The housing turns on a robot's bending reducer and carries the tool drive. Origin: wrist centre; x toward the tool, z up the bending axis.

- Below: output face z −26, bore 20, eight M3 on 43 (first 22.5°), 3 mm dowel at 0°, 3.5 proud. The reducer's fixed case, 70 across, reaches up to z −26.5; its fixed screw heads circle at radius 32, up to z −23.5. A 13 × 5 bearing must float at z −30.5 to −25.5.
- Fixed cheek: z −31.3. Its groove, radius 34.7 to 39.7, is 6 deep; buffers in it start at ±133° and must stop us at ±121°.
- Front: reducer, 70 across, rear face x 46, eight M3 on 64 at 30° and 60° per quadrant.
- Motor: 40 square, 90 long, face x 32.5, pilot 30, two M4 on 46 at 45° and 225°. Lead outlets stand 8.6 out on +y. Grease must not reach it.
- Rear, x −12: M3 threads at y/z −35/28, −35/−12, 35/28 (cover), −35/2, −35/16 (clamp).
- Load: 115 N at x 163. 4,000 yearly.

A drum, 84 mm across and open on top and at the rear, lets the motor in from behind and its leads out. A round nose carries the reducer. The open shape draws from a steel die without a core, so it is gravity cast in A356 and treated to T6, then milled at the seats.

Between motor and reducer stands a 13.5 mm wall: room for a shaft seal, and for blind threads from both sides that pass no grease.

The foot carries the full load, 115 × 0.163 = 19 N m. Its floor is 5 mm thick on the output face. A groove must clear the fixed screw heads, so I keep it to 7.3 mm wide with R1 corners and 0.4 mm above the heads. Over it only 2.1 mm of floor is left, which is the weak spot and is to be tested. The pilot doubles as the floating bearing's seat, with 0.5 mm of end play.

A lug spanning ±12° under the drum meets the buffers at 133 − 12 = 121°. Beside the outlets, a window and a relief leave the power outlet 2.9 mm.

CAD program (CadQuery, mm):

```python
"""Tilt housing. In names and comments, 4 is the axis along the arm, 5 the bending axis and 6 the tool's axis."""

import cadquery as cq
from math import atan2, cos, degrees, hypot, radians, sin, tan

DRAFT, POCKET_DRAFT = 1.2, 2  # both ways from the dies' parting lines
LEAD_IN, SMALL_LEAD_IN = 0.5, 0.3
SLIP = 0.02  # off a pilot that goes into an H7 bore
SLIDING = 0.008  # for the sliding ring of a ball bearing: on a G6 seat, or off a g5 journal
PITCH = {2.5: 0.45, 3: 0.5, 4: 0.7, 5: 0.8}
CLEAR = {2.5: 2.9, 3: 3.4, 4: 4.5}
DRILL_POINT = 140
DOWEL_D = 3
DOWEL_L = 8
DOWEL_SLOT, DOWEL_END_PLAY = (0.5, DOWEL_D + SLIP), 0.4  # radial travel and width, over a reducer's dowel: the pilot centres, the dowel only clocks
GEAR_5_LENGTH = 16.5
RED_D, RED_PCD = 70, 64
OUT_PROUD = 0.5
OUT_5 = GEAR_5_LENGTH + OUT_PROUD
OUT_PCD = 43
OUT_BORE = 20
OUT_DOWEL_HOLE = 4.5  # depth in outputs 4 and 5
OUT_SLOT_DEPTH = DOWEL_L - OUT_DOWEL_HOLE + DOWEL_END_PLAY
MOUNT_ANGLES = [quarter + a for quarter in range(0, 360, 90) for a in (30, 60)]
CLOSE_ANGLES = list(range(0, 360, 45))
OUT_ANGLES = [a + 22.5 for a in CLOSE_ANGLES]
OUTPUT_ORING_BORE = 26
ORING_GROOVE = (2, 1.2)
ORING_STRETCH = 0.4  # so that a ring stays in its groove while the piece is fitted
PILOT_D = 30
MOTOR_PCD = 46
MOTOR_ANGLES = (45, 225)
MOTOR_WALL = 13.5
MOTOR_THREAD, REDUCER_THREAD = 8.5, 8  # blind, so that no grease passes the wall
REDUCER_5_Z = -43
STOP_LUG_R, STOP_LUG_ANGLE, STOP_LUG_Z = (35.8, 39.3), 12, -36.8
UPPER_BEARING = (6, 13, 5)
END_FLOAT = 0.5
DRUM_R, DRUM_TOP, DRUM_FOOT, DRUM_FLOOR, DRUM_REAR = 41.9, 32, -30.5, -21, -12
DRUM_INNER_R, DRUM_INNER_HALF = 37.6, 29.7
NOSE_R, NOSE_BLEND, NOSE_LIP = 37.5, 7, 1.5
MOTOR_6_X = 32.5
REDUCER_6_X = MOTOR_6_X + MOTOR_WALL
MOTOR_SEAT_HALF, MOTOR_SEAT_R, MOTOR_SEAT_LOW = 22.5, 8, DRUM_FLOOR + 0.1
TOP_NOTCH = (36, 14.2, 22)  # front, half width, floor
LEAD_WINDOW = (4, -16, 24, 5)  # front, bottom, top, corner
SWELL_R, SWELL_H, SWELL_ANGLE, SWELL_BLEND = 20, 4.8, 74, 5  # the flank swells over the power outlet
OUTLET_RELIEF = (14, 31.5, 16)  # milled inside it: front, side, half height
TIE_HOLES, TIE_HOLE_D, TIE_GROOVE_W, TIE_FLOOR = [(9, 23), (14.5, 15), (25, 13)], 4, 5, 35  # for the ties of motor 6's leads, which lie sunk in a groove
TILT_COVER_SCREWS, TILT_CLAMP_SCREWS = [(-35, 28), (-35, -12), (35, 28)], [(-35, 2), (-35, 16)]  # in the drum's rear faces
OUTPUT_5_Z = REDUCER_5_Z + OUT_5
HEAD_GROOVE, HEAD_GROOVE_R, SCREW_SEAT_Z, COUNTERBORE_D = (28.5, 35.8, -23.1), 1, -23.4, 6


def polar(r, angle):
    return r * cos(radians(angle)), r * sin(radians(angle))


def circle_of(pcd, angles):
    return [polar(pcd / 2, a) for a in angles]


def lean(height, angle=DRAFT):
    return abs(height) * tan(radians(angle))


def level(z):
    return cq.Plane((0, 0, z), (1, 0, 0), (0, 0, 1))


def under(z):
    """A face that looks down; its y runs against the piece's."""
    return cq.Plane((0, 0, z), (1, 0, 0), (0, 0, -1))


def ahead(x):
    return cq.Plane((x, 0, 0), (0, 1, 0), (1, 0, 0))


def behind(x):
    """A face that looks to the rear; its y runs against the piece's z."""
    return cq.Plane((x, 0, 0), (0, 1, 0), (-1, 0, 0))


def beside(y):
    """A face that looks to the far side; its y runs against the piece's z."""
    return cq.Plane((0, y, 0), (1, 0, 0), (0, 1, 0))


TIE_SPOTS = [(x, -z) for x, z in TIE_HOLES]
# face, spots, diameter, depth, tapped
TILT_HOLES = {
    "output screw seats": (level(DRUM_FLOOR), circle_of(OUT_PCD, OUT_ANGLES), COUNTERBORE_D, DRUM_FLOOR - SCREW_SEAT_Z, False),
    "output screws": (under(OUTPUT_5_Z), circle_of(OUT_PCD, OUT_ANGLES), CLEAR[3], DRUM_FLOOR - OUTPUT_5_Z, False),
    "tie holes": (beside(TIE_FLOOR), TIE_SPOTS, TIE_HOLE_D, TIE_FLOOR - MOTOR_SEAT_HALF, False),
    "cover screws": (behind(DRUM_REAR - 1), [(y, -z) for y, z in TILT_COVER_SCREWS], 3, 7, True),
    "harness clamp screws": (behind(DRUM_REAR - 1), [(y, -z) for y, z in TILT_CLAMP_SCREWS], 3, 7, True),
    "reducer screws": (ahead(REDUCER_6_X), circle_of(RED_PCD, MOUNT_ANGLES), 3, REDUCER_THREAD, True),
    "motor screws": (behind(MOTOR_6_X), [(x, -y) for x, y in circle_of(MOTOR_PCD, MOTOR_ANGLES)], 4, MOTOR_THREAD, True),
}


def turned(profile, plane=level(0)):
    """A profile of (radius, height) revolved about the plane's normal."""
    body = cq.Workplane("XZ").polyline(profile).close().revolve(360, (0, 0, 0), (0, 1, 0))
    return cq.Workplane(obj=body.val().moved(plane.location))


def seat(d, depth, plane, lead_in=LEAD_IN):
    """The room of a bore under a face, with its lead-in chamfer."""
    return turned([(0, 0), (d / 2 + lead_in, 0), (d / 2, -lead_in), (d / 2, -depth), (0, -depth)], plane)


def o_ring_groove(bore, plane):
    """The room of an O-ring under a face."""
    width, depth = ORING_GROOVE
    middle = bore + ORING_STRETCH + width
    return cq.Workplane(plane).circle((middle + width) / 2).circle((middle - width) / 2).extrude(-depth)


def drilled(face, spots, d, depth, tapped):
    """The rooms of a set of equal holes."""
    profile = [(0, 0), (d / 2, 0), (d / 2, -depth)]
    if tapped:
        drill_r, deep = (d - PITCH[d]) / 2, depth + 3 * PITCH[d]
        profile += [(drill_r, -depth), (drill_r, -deep), (0, -deep - lean(drill_r, 90 - DRILL_POINT / 2))]
    else:
        profile.append((0, -depth))
    room = turned(profile).val()
    return cq.Workplane(face).pushPoints(spots).eachpoint(lambda loc: room.moved(loc), True)


def tilt_skin():
    front, reach = REDUCER_6_X + NOSE_LIP, NOSE_R + 2 * NOSE_BLEND
    drum = turned(
        [(0, -reach), (DRUM_R + lean(reach), -reach), (DRUM_R - lean(reach), reach), (0, reach)],
        cq.Plane((0, 0, 0), (-1, 0, 0), (0, 0, 1)),
    )
    nose = cq.Workplane(cq.Plane((0, 0, 0), (0, 0, -1), (1, 0, 0))).circle(NOSE_R).extrude(front + NOSE_BLEND)
    seam = cq.selectors.BoxSelector((1, -45, -45), (50, 45, 45), boundingbox=True)
    x, y = polar(DRUM_R + SWELL_H - SWELL_R, SWELL_ANGLE)
    swell = cq.Workplane(cq.Plane((x, y, 0), (0, -1, 0), (0, 0, 1))).sphere(SWELL_R)
    flank = (
        drum.union(nose)
        .edges(seam).fillet(NOSE_BLEND)
        .union(swell)
        .faces("%SPHERE").edges().fillet(SWELL_BLEND)
    )

    # the draft runs both ways from the parting line at z = 0
    corner = cq.Workplane("XY", origin=(-reach, 0, 0))
    upper = flank.intersect(corner.box(reach + front, 4 * reach, DRUM_TOP, centered=(False, True, False)))
    lower = flank.intersect(corner.box(reach + front, 4 * reach, -DRUM_FOOT, centered=(False, True, False)))
    return upper.union(lower.mirror("XY"))


def tilt_room():
    """The bed of motor 6, open on top and to the rear."""
    wall = MOTOR_6_X - 1
    plan = (
        cq.Sketch()
        .circle(DRUM_INNER_R)
        .push([((wall - DRUM_R) / 2, 0)]).rect(wall + DRUM_R, 2 * DRUM_INNER_HALF, mode="i")
        .reset()
        .push([(DRUM_REAR - DRUM_R / 2, 0)]).rect(DRUM_R, 3 * DRUM_R)
        .reset()
        .clean()
        .vertices(cq.selectors.BoxSelector((0, -DRUM_R, -1), (DRUM_R, DRUM_R, 1))).fillet(4)
        .reset()
        .vertices(cq.selectors.BoxSelector((-DRUM_R, -DRUM_R, -1), (0, DRUM_R, 1))).fillet(1.5)
        .reset()
    )
    bed = (
        cq.Workplane(under(DRUM_TOP))
        .placeSketch(plan)
        .extrude(DRUM_TOP - DRUM_FLOOR, taper=DRAFT)
        .faces("<Z").edges().fillet(1.5)
    )
    front, half, floor = TOP_NOTCH
    notch = (
        cq.Workplane(under(DRUM_TOP))
        .center(front / 2, 0)
        .rect(front, 2 * half)
        .extrude(DRUM_TOP - floor, taper=POCKET_DRAFT)
        .faces("<Z").edges().fillet(1.5)
    )
    return bed.union(notch)


housing = tilt_skin().cut(tilt_room())

# the foot: the stop lug, a pilot and a face for output 5, a groove over its screw heads, the seat of the input shaft's upper bearing
r0, r1 = STOP_LUG_R
stop_lug = (
    cq.Workplane(level(STOP_LUG_Z))
    .moveTo(*polar(r0, -STOP_LUG_ANGLE))
    .threePointArc((r0, 0), polar(r0, STOP_LUG_ANGLE))
    .lineTo(*polar(r1, STOP_LUG_ANGLE))
    .threePointArc((r1, 0), polar(r1, -STOP_LUG_ANGLE))
    .close()
    .extrude(DRUM_FOOT - STOP_LUG_Z)
)
inner, outer, roof = HEAD_GROOVE
pilot_r = (OUT_BORE - SLIP) / 2
output_room = turned([
    (pilot_r - LEAD_IN, DRUM_FOOT), (outer, DRUM_FOOT), (outer, roof), (inner, roof),
    (inner, OUTPUT_5_Z), (pilot_r, OUTPUT_5_Z), (pilot_r, DRUM_FOOT + LEAD_IN),
]).faces(">Z").edges().fillet(HEAD_GROOVE_R)
housing = (
    housing.union(stop_lug)
    .cut(output_room)
    .cut(seat(UPPER_BEARING[1] + SLIDING, UPPER_BEARING[2] + END_FLOAT, under(DRUM_FOOT)))
    .cut(o_ring_groove(OUTPUT_ORING_BORE, under(OUTPUT_5_Z)))
)

# the seats along axis 6
height = DRUM_TOP + MOTOR_SEAT_R - MOTOR_SEAT_LOW
motor_seat = (
    cq.Workplane(ahead(MOTOR_6_X))
    .center(0, MOTOR_SEAT_LOW + height / 2)
    .rect(2 * MOTOR_SEAT_HALF, height)
    .extrude(-MOTOR_6_X)
    .edges("|X and <Z").fillet(MOTOR_SEAT_R)
)
housing = (
    housing.cut(seat(RED_D, NOSE_LIP, ahead(REDUCER_6_X + NOSE_LIP), SMALL_LEAD_IN))
    .cut(seat(PILOT_D, MOTOR_WALL, ahead(REDUCER_6_X)))
    .cut(motor_seat)
)

# the window beside the motor's lead outlets, the relief for the power outlet, and the groove for the ties
front, side, half = OUTLET_RELIEF
relief = (
    cq.Workplane(ahead(front))
    .center(side / 2, 0)
    .rect(side, 2 * half)
    .extrude(-DRUM_R)
    .edges("|X and >Y").fillet(MOTOR_SEAT_R)
)
front, bottom, top, corner = LEAD_WINDOW
window = (
    cq.Workplane("XZ", origin=(0, MOTOR_SEAT_HALF, 0))
    .center((front - DRUM_R) / 2, (bottom + top) / 2)
    .rect(front + DRUM_R, top - bottom)
    .extrude(-DRUM_R)
    .edges("|Y and >X").fillet(corner)
)
housing = housing.cut(relief).cut(window)
for (xa, ya), (xb, yb) in zip(TIE_SPOTS, TIE_SPOTS[1:]):
    groove = (
        cq.Workplane(beside(TIE_FLOOR))
        .center((xa + xb) / 2, (ya + yb) / 2)
        .slot2D(hypot(xb - xa, yb - ya) + TIE_GROOVE_W, TIE_GROOVE_W, degrees(atan2(yb - ya, xb - xa)))
        .extrude(DRUM_R + SWELL_H - TIE_FLOOR)
    )
    housing = housing.cut(groove)

travel, width = DOWEL_SLOT
dowel_slot = cq.Workplane(level(OUTPUT_5_Z)).center(OUT_PCD / 2, 0).slot2D(travel + width, width).extrude(OUT_SLOT_DEPTH)
housing = housing.cut(dowel_slot)
for holes in TILT_HOLES.values():
    housing = housing.cut(drilled(*holes))

result = housing
```
